- This part carries the upper run of a cable chain where no lower run lies beneath it.
- It stands on a flat tray of 2 mm painted steel. Tray panels are 1,332 mm long and follow each other every 1,333.3 mm; one part serves one panel.
- The chain is 150 mm wide and runs along the tray's middle line at up to 1.5 m/s.
- A plastic strip, 2 mm thick and 160 mm wide, will lie flat on top. Its upper face must be 46 mm above the tray, level with the chain's lower run next door.
- Screw heads 9.5 mm across stand 200 mm either side of the middle line.
- Load: chain and cables, about 60 N per metre.
- Chips and coolant mist.
- Needed: 180 a year.

The strip's face must lie 46 mm above the tray, so the rail is 44 mm high. The load is only 60 × 1.33 = 80 N, so a hat section folded from 2 mm DC01 does, the same sort of sheet as the tray.

The sides are 168 mm apart over their outside. With a 2 mm inside radius each top corner takes 4 mm, which leaves exactly the 160 mm of flat that the strip needs. At the foot, both sides turn outward into toes that reach 100 mm from the middle line. They give flat ground for spot welds and stay well inside the tray's screws.

The length is 1,330 mm, so neighbouring rails leave a gap of about 3 mm and never butt when panels shift. Laser cutting and four bends need no tool of their own at 180 a year. The toes are folded first, while the press can still reach them. The rail is powder-coated together with its tray.

The model, in CadQuery:

```python
"""Glide rail. Beyond the chain's fixed end it carries the upper run. Heights count from the floor: the tray's upper face, on which it stands, is at z = 176."""

import cadquery as cq

TRAY_TOP = 176
TRAY_SHEET = 2
GLIDE_LENGTH = 1330
GLIDE_RAIL_HALF, GLIDE_RAIL_FOOT = 83, 100
CHAIN_HEIGHT = 44
GLIDE_RAIL_TOP = TRAY_TOP + CHAIN_HEIGHT  # with its strip it is level with the lower run's back
BEND_RADIUS = 2  # inside the bends

wall_in = GLIDE_RAIL_HALF - TRAY_SHEET / 2
wall_out = GLIDE_RAIL_HALF + TRAY_SHEET / 2

# one half of the section, in x and z
half = [
    (wall_out, GLIDE_RAIL_TOP),
    (wall_out, TRAY_TOP + TRAY_SHEET),
    (GLIDE_RAIL_FOOT, TRAY_TOP + TRAY_SHEET),
    (GLIDE_RAIL_FOOT, TRAY_TOP),
    (wall_in, TRAY_TOP),
    (wall_in, GLIDE_RAIL_TOP - TRAY_SHEET),
]

rail = (
    cq.Workplane("XZ", origin=(0, GLIDE_LENGTH / 2, 0))
    .polyline(half + [(-x, z) for x, z in reversed(half)])
    .close()
    .extrude(GLIDE_LENGTH)
)

# inside of the bends
rail = (
    rail.edges("|Y")
    .edges(
        cq.selectors.BoxSelector(
            (-wall_out - 1, -1, TRAY_TOP + 1),
            (wall_out + 1, 1, GLIDE_RAIL_TOP - 1),
        )
    )
    .fillet(BEND_RADIUS)
)

# outside of the bends
rail = (
    rail.edges("|Y")
    .edges("<Z or >Z")
    .filter(lambda e: abs(e.Center().x) < wall_out + 1)
    .fillet(BEND_RADIUS + TRAY_SHEET)
)

result = rail
```
